- Connects a drain valve to the front wall of a steel transformer tank, near its floor.
- Datum: the wall's outer face, on the axis of a 25 mm hole through it. The nipple stands square to the wall.
- The ball valve has a female G1 thread 16 mm deep, a 25 mm bore and a hexagon 40 mm across flats.
- The valve's near end must stay at least 25 mm off the wall, so that a spanner reaches the hexagon.
- Turning the valve's lever takes an estimated 8 N m, about an axis square to the nipple.
- Oil pressure: 50 kPa of gas and 10 kPa of head. The joint to the wall must stay tight for the tank's life.
- Inside a ventilated outdoor cabinet, −25 to 40 °C.
- Yearly need: 300.

A short length of thick S235 tube does this job: it welds to the tank, and its outer end is turned and threaded G1.

The bore is 25 mm, the same as the wall's hole and the valve, so the oil meets no step. The outside is 33.25 mm, the full size of a G1 thread, over the whole length; no shoulder has to be turned.

The nipple is 45 mm long. The valve takes 16 mm of it, and the remaining 29 mm keep the hexagon clear of the wall and its weld. A 1.5 mm chamfer leads the valve on. A G1 thread is parallel and doesn't seal by itself, so the valve is screwed on with anaerobic thread sealant.

The thread's root, about 30.3 mm across, is the weakest section, with 2.6 mm of wall. Its section modulus is π × (30.3⁴ − 25⁴) / (32 × 30.3) = 1,465 mm³, so the lever's 8 N m cause only 5.5 MPa. The pressure adds next to nothing.

The part in FreeCAD (millimetres):

```python
"""Drain nipple."""

import FreeCAD as App
import Part
from FreeCAD import Vector

NIPPLE_L = 45
G_ONE = 33.249
DRAIN_BORE = 25


def turned(*profile):
    """Revolves a profile of radius and z."""
    points = [Vector(r, 0, z) for r, z in profile]
    face = Part.Face(Part.makePolygon(points + points[:1]))
    return face.revolve(Vector(0, 0, 0), Vector(0, 0, 1), 360)


nipple = turned(
    (DRAIN_BORE / 2, 0),
    (G_ONE / 2, 0),
    (G_ONE / 2, NIPPLE_L - 1.5),
    (G_ONE / 2 - 1.5, NIPPLE_L),
    (DRAIN_BORE / 2, NIPPLE_L),
)  # G1

result = nipple
Part.show(result)
```
